On a phone gimbal's thumb pad, a fixed ring separates the joystick from the ring of keys round it. Datum: top of the round key board, z outward, centred on the stick.

- It holds the board down. The board has 3.8 mm holes at y ±7.6; below them the shell has pockets with floors at z -4.2 and 1.9 mm holes, reached from inside.
- The stick's cap sweeps a radius of 7.8 and comes down to z 1.17; its stem sweeps 3.3.
- The key ring has an inward lip, radius 9.6, from z 2.35 to 3.35; above it the ring's inner radius is 10.8, up to z 5.2. It must rock slightly but neither lift out nor turn.
- The lip has a 14° wide notch at 45° from x.
- No fastener may show.
- 300,000 a year.

Three jobs meet here: clamp the board, retain the keys, clear the stick. A single PC-ABS moulding does all three.

Its floor is 1 mm thick with a hole of radius 4, and leaves about 0.17 mm under the tilted cap. The well's wall is at radius 8.0 to 8.1, at least 0.2 outside the cap's sweep. At the top a rim reaches out to 10.6, over the key ring's lip by 1 mm and 0.35 above it, so the keys can rock but not lift out.

A small key, 11° wide, stands in the lip's notch and stops the ring from turning. The mould's gate is on it too, where its mark can't be seen. Two 3.7 mm legs pass through the board to the shell's pockets and take 1.7 mm screws from inside. Fully round, each leg would stand out 0.13 mm past the well's outer wall just above the board, and the mould's steel between that ledge and the rim couldn't draw. So the legs' outer sides are trimmed to a radius of 9.3 about the stick's centre, falling to 9.2 at the foot; that leaves 0.9 mm beside the screw's hole.

The model, in CadQuery:

```python
"""Bezel. The top of the key board, the brief's z 0, is at z 23 here."""

from math import radians, tan
import cadquery as cq

DRAFT = 1
PILOT = 1.35
BOSS_D = 3.8
NECK_TOP = 22.2
BEZEL_R = 10.6
WELL_R = 8.1
PAD_TOP = 28.2
KEY_LIP = 26.35
BEZEL_FOOT = 18.8
BEZEL_KEY = 45
BEZEL_SCREWS = [(0, 7.6), (0, -7.6)]
KEY_BOARD_TOP = NECK_TOP + 0.8


def boss(at, d, h, taper=DRAFT):
    """A round boss that narrows away from its root; a negative h points down."""
    tip = d / 2 - abs(h) * tan(radians(taper))
    return cq.Workplane(
        obj=cq.Solid.makeCone(d / 2, tip, abs(h), cq.Vector(*at), cq.Vector(0, 0, 1 if h > 0 else -1))
    )


def sector(r0, r1, z0, z1, middle, width):
    """A piece of a ring, width degrees long."""
    return (
        cq.Workplane("XZ")
        .polyline([(r0, z0), (r1, z0), (r1, z1), (r0, z1)])
        .close()
        .revolve(width, (0, 0), (0, 1))
        .rotate((0, 0, 0), (0, 0, 1), middle - width / 2)
    )


rim = PAD_TOP - 1.5
bezel = (
    cq.Workplane("XZ")
    .polyline([
        (4, KEY_BOARD_TOP), (WELL_R + 1.2, KEY_BOARD_TOP), (WELL_R + 1.3, rim), (BEZEL_R, rim), (BEZEL_R, PAD_TOP), (BEZEL_R - 0.4, PAD_TOP),
        (WELL_R, rim + 0.2), (WELL_R - 0.1, KEY_BOARD_TOP + 1), (4, KEY_BOARD_TOP + 1),
    ])
    .close()
    .revolve(360, (0, 0), (0, 1))
)
bezel = bezel.union(sector(WELL_R + 1, BEZEL_R, KEY_LIP - 1, rim, BEZEL_KEY, 11))  # keeps the key ring from turning, and takes the gate
root = KEY_BOARD_TOP + 0.9
trim = boss((0, 0, root), 2 * (WELL_R + 1.2), BEZEL_FOOT - root)  # keeps the legs inside the well's outer wall, so that the mould draws
for x, y in BEZEL_SCREWS:
    leg = boss((x, y, root), BOSS_D - 0.1, BEZEL_FOOT - root)
    bezel = bezel.union(leg.intersect(trim))

pilots = (
    cq.Workplane("XY", origin=(0, 0, BEZEL_FOOT))
    .pushPoints(BEZEL_SCREWS)
    .circle(PILOT / 2)
    .extrude(4.5)
)
result = bezel.cut(pilots)
```
